This is the floor of an eight-arm drone's hub, 150 a year, used outdoors; sizes run from its centre, nose toward -y. Eight arm blocks, 32 mm wide, stand on it at 22.5° and every 45°, with M3 threads at radii 134 and 155 mm, 13 mm either side, and load it along their arms with up to 900 N for a moment; at each block a 6 mm wide lever passes through between radii 145 and 154.5 mm, and a folded arm hangs at 159.5 mm. Eight 1.5 mm wall panels, outer faces 144 mm out, each have two 8 mm tabs 22.5 mm off centre; M3 screws hold posts at (±54, ±54), hangers at (±80.5, ±51) and (±27, 113), and boards on 30.5 and 45 mm squares; leg fittings at (±93.5, ±53) and (±93.5, ±85) are changed from below with the hub shut, and battery plugs pass near (0, ±85).

Everything this plate holds is flat against it, so I rout it from stock phenolic laminate; no tool is needed for 150 a year. At 2 mm thick, 900 N on four M3 screws gives 900 / (4 x 3 x 2) = 38 MPa of bearing, and that load is only momentary.

The outline is an octagon, 292 mm across flats, just outside the panels. At each corner an ear as wide as the block runs out to 159 mm and stops 0.5 mm short of the folded arm. The lever slots are 6.6 mm wide for the 6 mm lever. The tab slots are 10.4 x 2 mm.

The leg fittings have to come off from below while nobody can hold a nut inside. Their eight holes are therefore 4.2 mm, for M3 nuts pressed into the laminate. The other screw holes are 3.2 mm. Two 36 x 16 mm slots let the battery plugs through.

The model, in CadQuery:

```python
"""Bottom plate."""

import math
import cadquery as cq

CLEAR = {2: 2.2, 2.5: 2.7, 3: 3.2}
ARMS = [22.5 + 45 * k for k in range(8)]  # azimuths; the nose is at 270
PLATE = 2
HUB_FLAT = 146
BOTTOM_EAR = 159
PANEL_FACE = 144
PANEL_T = 1.5
TAB_AT = 22.5
TAB_SLOT = (10.4, 2)
BOARD_SQUARES = (30.5, 45)
BOARD_HOLES = [(i * s / 2, j * s / 2) for s in BOARD_SQUARES for i in (1, -1) for j in (1, -1)]
LEAD_AT, LEAD_SLOT = [(0, 85), (0, -85)], (36, 16)  # ways for XT90 battery leads
POST_AT = [(i * 54, j * 54) for i in (1, -1) for j in (1, -1)]
NUT_HOLE = 4.2  # for the M3 press nuts of the leg fittings
PIVOT_R = 170
BLOCK_W = 32
SCREW_ROW = 13
FOOT_SCREWS = [(x, s * SCREW_ROW) for x in (-15, -36) for s in (1, -1)]
FOOT_SLOT = (-25.5, -15.2)
SLOT_W = 6.6
LEG_X = 93.5
LEG_Y = 69
FLANGE_Y = 16
SLED_BACK = 110
HANGER_AT = [(i * 80.5, j * 51) for i in (1, -1) for j in (1, -1)]
UPRIGHT_AT = [(s * 27, SLED_BACK + 3) for s in (1, -1)]
FLANGE_SCREWS = [(i * LEG_X, j * LEG_Y + k * FLANGE_Y) for i in (1, -1) for j in (1, -1) for k in (1, -1)]


def turned(x, y, angle):
    c, s = math.cos(math.radians(angle)), math.sin(math.radians(angle))
    return x * c - y * s, x * s + y * c


def at_hinges(points):
    """Points about a pivot, repeated at every corner of the hub."""
    return [turned(PIVOT_R + x, y, a) for a in ARMS for x, y in points]


def hub_blank(ear, slot):
    """An octagon with an ear and a lever slot at each corner, and two tab slots on each side."""
    half = math.radians(22.5)
    root = (HUB_FLAT - BLOCK_W / 2 * math.sin(half)) / math.cos(half)
    corner = [(root, -BLOCK_W / 2), (ear, -BLOCK_W / 2), (ear, BLOCK_W / 2), (root, BLOCK_W / 2)]
    between = math.hypot((root + ear) / 2, BLOCK_W / 2)  # parts the ear tips from the roots

    def reach(edge):
        return math.hypot(edge.Center().x, edge.Center().y)

    blank = (
        cq.Workplane("XY")
        .polyline([turned(x, y, a) for a in ARMS for x, y in corner])
        .close()
        .extrude(PLATE)
        .edges("|Z")
        .filter(lambda e: reach(e) > between)
        .fillet(1.5)
        .edges("|Z")
        .filter(lambda e: reach(e) < root + 2)
        .fillet(6)
    )
    lever_slots = (
        cq.Workplane("XY")
        .polarArray(PIVOT_R + sum(slot) / 2, ARMS[0], 360, 8)
        .rect(slot[1] - slot[0], SLOT_W)
        .extrude(PLATE)
        .edges("|Z")
        .fillet(0.8)
    )
    blank = blank.cut(lever_slots)
    for k in range(8):
        tab_slots = (
            cq.Workplane("XY")
            .transformed(rotate=(0, 0, 45 * k))
            .pushPoints([(PANEL_FACE - PANEL_T / 2, s * TAB_AT) for s in (1, -1)])
            .slot2D(*TAB_SLOT, 90)
            .extrude(PLATE)
        )
        blank = blank.cut(tab_slots)
    return blank


BOTTOM_HOLES = {CLEAR[3]: at_hinges(FOOT_SCREWS) + POST_AT + BOARD_HOLES + HANGER_AT + UPRIGHT_AT, NUT_HOLE: FLANGE_SCREWS}

part = hub_blank(BOTTOM_EAR, FOOT_SLOT)
part = part.cut(cq.Workplane("XY").pushPoints(LEAD_AT).slot2D(*LEAD_SLOT).extrude(PLATE))
for d, points in BOTTOM_HOLES.items():
    part = part.cut(cq.Workplane("XY").pushPoints(points).circle(d / 2).extrude(PLATE))

result = part
```
